The connector box behind a factory robot's base holds a circuit board and needs a seal under its lid. Dust and oil mist must stay out at 5 to 45 °C, and fitters will open the lid now and then.

The box's milled rim is 200 wide and 278 high outside, with 5 mm chamfers at the corners. It is 6 mm wide, and widens to a post 17 mm square in each corner. The lid is flat 3 mm steel of the same outline. Its only screws are four M5, 10 mm in from both edges at each corner. A steel ring round each screw, 8 mm outside, stops the lid 2.5 mm from the rim. We need 1,500 a year.

Four corner screws leave 258 mm of lid between them on the long sides, so the seal must close at low pressure or the lid will bow. That rules out solid rubber. I take closed-cell foam, 4 mm thick. It must be a nitrile blend (NBR/PVC): EPDM, the common sort, swells and softens in oil mist. The rings stop the lid at 2.5, so the foam is squeezed by 38%, however hard the screws are driven.

It is cut from sheet in one piece. The outside follows the rim with its chamfers, and the opening follows the inner edge, so the full 6 mm seals along the sides. In the corners it widens over the posts. The holes there are 8 mm, for the rings rather than the screws, and at least 3 mm of foam stays between each hole and the inside of the box.

CAD program (build123d, mm):

```python
"""Box gasket."""

from typing import NamedTuple
from build123d import *

ORIGIN = (0, 0, 0)
FLOOR = Location()
DRILL_POINT = 140
PITCH = {3: 0.5, 4: 0.7, 5: 0.8, 6: 1, 8: 1.25, 10: 1.5, 12: 1.75, 14: 1.5, 16: 1.5, 20: 1.5, 50: 1.5}
CLEARANCE = {3: 3.4, 4: 4.5, 5: 5.5, 6: 6.6, 8: 9, 10: 11, 20: 22}
WAY = {"+X": Vector(1, 0, 0), "-X": Vector(-1, 0, 0), "+Y": Vector(0, 1, 0), "-Y": Vector(0, -1, 0), "+Z": Vector(0, 0, 1), "-Z": Vector(0, 0, -1)}
CUT = Mode.SUBTRACT


def spot(axis, level, u=0, v=0, centre=ORIGIN):
    """A point at a level along an axis; u and v are the other two coordinates, in the order x, y, z."""
    return Vector(centre) + Vector({"X": (level, u, v), "Y": (u, level, v), "Z": (u, v, level)}[axis[-1]])


def grid(us, vs):
    return [(u, v) for u in us for v in vs]


def facing(side, level, u=0, v=0, centre=ORIGIN, spin=0):
    """The place of a piece whose z points to that side."""
    across = WAY["+Y" if side[1] == "X" else "+X"]
    return Location(Plane(spot(side, level, u, v, centre), across, WAY[side])) * Rot(0, 0, spin)


class Holes(NamedTuple):
    """Holes of one size in a face that looks to one side. A tapped hole's d and depth are its thread's."""
    side: str
    level: float
    places: list
    d: float
    depth: float
    tapped: bool = False
    through: bool = False
    sunk: tuple = ()  # counterbore: diameter, depth
    reamed: bool = False
    proud: float = 0  # how far a curved face may stand above the level
    frame: Location = FLOOR  # turns a slanted hole into its place
    point: float = DRILL_POINT

    @property
    def drill(self):
        return self.d - PITCH[self.d] if self.tapped else self.d

    @property
    def drilled(self):
        return self.depth + (1 if self.through else 3 * PITCH[self.d] if self.tapped else 0)

    def seats(self, height=0):
        """Where the screws stand, with their heads this far above the face."""
        return [self.frame * facing(self.side, self.level, *p) * Pos(0, 0, height) for p in self.places]


def tapped(side, level, places, size, depth, **more):
    return Holes(side, level, places, size, depth, tapped=True, **more)


def outline(corners, radius=0):
    face = Face(Wire.make_polygon(corners))
    face = face if face.normal_at().Z > 0 else Face(Wire.make_polygon(corners[::-1]))
    return face.fillet_2d(radius, face.vertices()) if radius else face


def oblong(u0, u1, v0, v1, radius=0):
    return outline([(u0, v0), (u1, v0), (u1, v1), (u0, v1)], radius)


BOX_BACK = -352
BOX_HALF = 100
BOX_BOTTOM = 22
BOX_TOP = 300
BOX_WALL = 6
LID_GASKET = 4
LID_SPACER_D = 8
LID_THREADS = tapped("-X", BOX_BACK, grid((-90, 90), (BOX_BOTTOM + 10, BOX_TOP - 10)), 5, 12)


def box_outline(draft=0):
    """The outline of the box's rim and of the lid; the gasket takes it without draft."""
    face = oblong(-BOX_HALF, BOX_HALF - draft, BOX_BOTTOM + draft, BOX_TOP)
    return face.chamfer_2d(5 + 1.3 * draft, 5 + 1.3 * draft, face.vertices())


def box_mouth():
    half, bottom, top, post = BOX_HALF - BOX_WALL, BOX_BOTTOM + BOX_WALL, BOX_TOP - BOX_WALL, 11
    side = [(half - post, bottom), (half - post, bottom + post), (half, bottom + post), (half, top - post), (half - post, top - post), (half - post, top)]
    return outline([*side, *[(-u, v) for u, v in side[::-1]]], 5)


def lid_blank(opening=None):
    with BuildSketch() as blank:
        add(box_outline())
        if opening:
            add(opening, mode=CUT)
        with Locations(LID_THREADS.places):
            Circle((LID_SPACER_D if opening else CLEARANCE[5]) / 2, mode=CUT)
    return blank.sketch


with BuildPart() as gasket:
    extrude(lid_blank(box_mouth()), LID_GASKET)

result = gasket.part
```
